Two slotted light sensors mark the ends of a linear axis. A small part on the moving carriage has to break their beams.

The datum is the point midway between two M3 threads, 12 mm apart along travel, on the carriage's upright side face.

- Each sensor's slot is 5 mm wide, from 1.3 mm behind that face to 3.7 mm in front of it. It opens upward: its top is 16 mm below the datum and its floor 25 mm below.
- The sensors' beams are 212 mm apart. At least 195 mm of travel must remain between the two trip points.
- The carriage meets a buffer when the datum is 2.5 mm past a beam. From the trip point to there, the beam must stay broken all the way.
- Speed is 50 mm/s, indoors, with no load.
- 240 a year.

Flat sheet does this without a bend, because the carriage's face already lies within the slot's width. I laser cut it from 2 mm DC01 and zinc plate it. Steel blocks the light fully and isn't easily knocked out of line.

With 2 mm of thickness the blade runs 1.3 mm from one side of the slot and 1.7 mm from the other. It reaches 23 mm below the screws, so it dips 7 mm into the slot and stays 2 mm off its floor.

The blade's width has to satisfy two needs. It must exceed 5 mm, twice the 2.5 mm that the datum runs past a beam, or the sensor would clear again before the buffer and the controller would take the carriage to be back in range. It also shortens the travel: 212 - 12 = 200 mm. At 12 mm both hold: the carriage overruns the trip point by 6 + 2.5 = 8.5 mm, with 3.5 mm of blade to spare at the buffer.

A tab of 20 x 10 mm with two 3.4 mm holes takes the screws.

The model, in CadQuery:

```python
"""Flag."""

import cadquery as cq

CLEAR = {3: 3.4, 4: 4.5, 5: 5.5, 6: 6.6}
FLAG_HOLES = (-18, -6, 6)
FLAG_T = 2
FLAG_TAB = (20, 10)
FLAG_BLADE = 12
FLAG_DROP = 23
FLAG_PITCH = FLAG_HOLES[1] - FLAG_HOLES[0]

blade = (
    cq.Workplane("XY")
    .center(0, -FLAG_DROP / 2)
    .rect(FLAG_BLADE, FLAG_DROP)
    .extrude(FLAG_T)
)

flag = (
    cq.Workplane("XY")
    .rect(*FLAG_TAB)
    .extrude(FLAG_T)
    .edges("|Z")
    .fillet(1.5)
    .union(blade)
    .faces(">Z")
    .workplane(origin=(0, 0, FLAG_T))
    .pushPoints([(-FLAG_PITCH / 2, 0), (FLAG_PITCH / 2, 0)])
    .hole(CLEAR[3])
)

result = flag
```
